Whoever enters a robot cell swings this part up on the door's inner face and padlocks it, so the door can't be shut. Datum: its pivot; x toward the hinge, y up, heights off the door.
- Pivot: spacer 8 in diameter, 3.5 long
- Door's edge at x −96, jamb from x −100
- Raised, it lies along −x and must hold the door about 40 off the jamb against a 300 N push
- Fixed staple above: flat face at y 19, 40 high, padlock holes at x −24, −48, −72, 27 high; shackles 7
- Unlocked, it drops 60° and must rest there. The staple's lower bend, at y 20.3 near the door, can serve as a stop.
- Must catch the eye; washed daily; 150 a year

Sheet does it all: 3 mm 304, laser-cut, bent once and painted red.

The foot, 24 wide, turns on an 8.3 hole, with 0.5 of end play on the spacer. It reaches to x −113, so 13 overlap the jamb. Its upper edge is bent into a flange 40 high, which lands on the jamb edge-on, its stiff way. The contact lies only about 10 past the door's edge, so a 300 N push pulls on the pivot with 300 × 10 / 96 = 31 N.

Raised, the flange lies flat against the staple's face, and three 9 mm holes line up with the staple's. The flange stops 10 short of the pivot, because any part beyond it would swing up into the staple as the blade drops.

A heel, 12 wide, points the other way. After 60° of drop it meets the staple's bend, and the blade hangs there by its own weight.

The part in OpenSCAD (millimetres):

```openscad
// Lockout blade.

$fn = 96;

// the fittings on the door's inner face, each with x toward the hinge and y up
ANGLE_T = 3;
ANGLE_R = 4;
ANGLE_W = 24;
ANGLE_CORNER = 4;
SPACER = [5.3, 8];
SPACER_PLAY = 0.3;
RUNNING_D = SPACER[1] + SPACER_PLAY;
LOCKOUT_SWING = 60;
HEEL_W = 12;
PADLOCK_D = 9;
PADLOCK_Z = 27;
PADLOCKS = [for (k = [1, 2, 3]) -24 * k];

// a flange that is bent up from the edge at that y, between two x, with padlock holes
BLADE_EDGE = ANGLE_W / 2;
BLADE_SPAN = [-113, -10];
BLADE_HEIGHT = 40;
STAPLE_EDGE = -ANGLE_W / 2;
STAPLE_Y = ANGLE_W + 2 * (ANGLE_R + ANGLE_T);

start = BLADE_SPAN[0];
end = BLADE_SPAN[1];
bend = ANGLE_R + ANGLE_T;
eps = 0.01;

// The flat of a flange, with y from the end of its bend.
module flange_face() {
    top = BLADE_HEIGHT - bend;
    difference() {
        hull() {
            translate([start, 0])
                square([end - start, top - ANGLE_CORNER]);
            for (x = [start + ANGLE_CORNER, end - ANGLE_CORNER])
                translate([x, top - ANGLE_CORNER])
                    circle(ANGLE_CORNER);
        }
        for (x = PADLOCKS)
            translate([x, PADLOCK_Z - bend])
                circle(d = PADLOCK_D);
    }
}

module lockout_blade_foot() {
    drop = (ANGLE_W - HEEL_W) / 2;
    // where the heel meets the outside of the staple's bend
    rest = STAPLE_Y + STAPLE_EDGE - sqrt(pow(ANGLE_R + ANGLE_T, 2) - pow(ANGLE_R, 2));
    heel = (rest - HEEL_W / 2 + drop * cos(LOCKOUT_SWING)) / sin(LOCKOUT_SWING);
    // centre of the fillet between the round end and the top of the heel
    heel_top = HEEL_W / 2 - drop;
    corner_y = heel_top + ANGLE_CORNER;
    corner_x = sqrt(pow(ANGLE_W / 2 + ANGLE_CORNER, 2) - pow(corner_y, 2));

    difference() {
        union() {
            hull() {
                translate([start, 0])
                    square([-start, ANGLE_W / 2]);
                translate([start + ANGLE_CORNER, -ANGLE_W / 2 + ANGLE_CORNER])
                    circle(ANGLE_CORNER);
                circle(ANGLE_W / 2);
            }
            hull()
                for (x = [0, heel])
                    translate([x, -drop])
                        circle(HEEL_W / 2);
            difference() {
                polygon([[0, 0], [0, -drop], [corner_x, -drop], [corner_x, corner_y]]);
                translate([corner_x, corner_y])
                    circle(ANGLE_CORNER);
            }
        }
        circle(d = RUNNING_D);
    }
}

// The quarter bend, with a short lap into the foot and the flange.
module bend_profile() {
    intersection() {
        difference() {
            circle(bend);
            circle(ANGLE_R);
        }
        translate([0, -bend])
            square(bend);
    }
    translate([-eps, -bend])
        square([2 * eps, ANGLE_T]);
    translate([ANGLE_R, 0])
        square([ANGLE_T, eps]);
}

union() {
    linear_extrude(ANGLE_T)
        lockout_blade_foot();
    translate([start, BLADE_EDGE, bend])
        rotate([90, 0, 90])
            linear_extrude(end - start)
                bend_profile();
    translate([0, BLADE_EDGE + bend, bend])
        rotate([90, 0, 0])
            linear_extrude(ANGLE_T)
                flange_face();
}
```
